- Platform on top of a robot's elbow for the cables, air conduit and junction box that pass over it.
- Coordinates: x along the forearm, y to the left, from the elbow axis and the forearm's centre line.
- Stands on two round bosses, about Ø42, with M12 threads at (50, 0) and (110, 0).
- Clamps on threaded studs: M10 at (272, -40), (200, 100) and (-110, -32); M8 at (135, 158). Stud length equals its diameter.
- Junction box: 100 x 80 footprint centred on (185, 10), tapped M6 from below at ±35, ±25. A Ø48 socket on its rear side ends at x = 119, its axis at y = 10 and 30 mm above the box's foot; its M40 plug points back over the bosses.
- Worst load: allow 200 N from the whipping conduit at (200, 100), 92 mm above the platform.
- Dust, knocks. 1,500 a year.

Four clamps and a box, spread over about 380 mm, rest on two bosses, so a flat plate is the simplest bridge: S235, laser cut, with the small holes drilled and tapped in a jig, then painted.

The studs set the thickness. At 10 mm an M10 stud gets one diameter of thread and ends flush underneath. The load would need less: 200 N at 100 mm from the line of the bosses and 92 mm up has an arm of 136 mm at most, which gives 27 Nm, or 11 MPa over a 150 mm width.

The outline runs from clamp to clamp, 420 x 232 mm overall, with the empty rear corner cut away. Its corners are rounded by 15 to 20 mm and the edges broken by 0.5 mm, because hoses and hands rub there.

Two Ø13.5 holes take the M12 screws, and four Ø6.6 holes the box.

The box stands on four 10 mm steel spacers. With the box flat on the platform, its rear plug would not fit: the M12 cap heads stand 12 mm high, and the plug's M40 thread alone would reach down to 30 - 20 = 10 mm, at least 2 mm short of room, and more with its coupling ring. On the spacers, a plug up to Ø56 clears the heads. The box's screws are M6 x 30, which pass platform and spacer and leave 10 mm of thread in the box. The model below is of the platform alone; the robot's assembly and parts list still need these spacers and screws.

The model, in OpenSCAD:

```openscad
// Deck.

$fn = 96;

EDGE_BREAK = 0.5;  // on the cut edges of pieces that are too large to tumble
CLEAR_6 = 6.6;
CLEAR_12 = 13.5;
DECK_SCREWS = [[50, 0], [110, 0]];
ELBOW_BOX = [100, 80, 70];
ELBOW_BOX_AT = [185, 10];  // on four 10 mm spacers, so that its rear plug clears the heads of the deck's screws
DECK_THICK = 10;
DECK_CORNERS = [[-128, -5, 15], [-128, -60, 15], [292, -60, 15], [292, 20, 20], [215, 135, 20], [130, 178, 20], [25, 30, 15]];  // x, y, radius
DECK_CLAMPS = [  // x, y, thread
    [272, -40, 10],   // harness
    [200, 100, 10],   // guide
    [135, 158, 8],    // branch
    [-110, -32, 10],  // loop
];
ARC_STEPS = 32;  // facets in each rounded corner
eps = 0.01;

function box_screws(size, at = [0, 0]) =
    [for (a = [1, -1], b = [1, -1]) [at[0] + a * (size[0] / 2 - 15), at[1] + b * (size[1] / 2 - 15)]];

function xy(p) = [p[0], p[1]];
function unit(v) = v / norm(v);

// The arc at corner p, between its neighbours a and b, with the outline drawn in by inset.
function corner_arc(a, p, b, radius, inset) =
    let (
        u = unit(a - p),
        v = unit(b - p),
        half = acos(u * v) / 2,
        side = cross(p - a, b - p) > 0 ? 1 : -1,  // -1 at an inner corner
        centre = p + unit(u + v) * radius / sin(half),
        start = p + u * radius / tan(half) - centre,
        from = atan2(start[1], start[0]),
        r = radius - side * inset
    )
    [for (i = [0 : ARC_STEPS])
        let (t = from + side * (180 - 2 * half) * i / ARC_STEPS)
        centre + r * [cos(t), sin(t)]];

// The points through counterclockwise corners [x, y, radius].
function outline(corners, inset = 0) =
    let (n = len(corners))
    [for (i = [0 : n - 1])
        each corner_arc(xy(corners[(i + n - 1) % n]), xy(corners[i]), xy(corners[(i + 1) % n]), corners[i][2], inset)];

// A plate with its outer edges chamfered, top and bottom.
module plate(corners, thick, edge) {
    levels = [[0, edge], [edge, 0], [thick - edge, 0], [thick, edge]];  // height, inset
    n = len(corners) * (ARC_STEPS + 1);
    top = (len(levels) - 1) * n;
    polyhedron(
        points = [for (l = levels) each [for (p = outline(corners, l[1])) [p[0], p[1], l[0]]]],
        faces = [
            [for (i = [0 : n - 1]) i],
            [for (i = [n - 1 : -1 : 0]) top + i],
            for (k = [0 : len(levels) - 2], i = [0 : n - 1])
                let (j = (i + 1) % n, low = k * n, high = low + n)
                each [[low + i, high + i, high + j], [low + i, high + j, low + j]]
        ],
        convexity = 4
    );
}

module through_hole(at, d) {
    translate([at[0], at[1], -eps])
        cylinder(d = d, h = DECK_THICK + 2 * eps);
}

difference() {
    plate(DECK_CORNERS, DECK_THICK, EDGE_BREAK);

    for (at = DECK_SCREWS)
        through_hole(at, CLEAR_12);

    for (clamp = DECK_CLAMPS)
        through_hole(clamp, clamp[2]);

    for (at = box_screws(ELBOW_BOX, ELBOW_BOX_AT))
        through_hole(at, CLEAR_6);
}
```
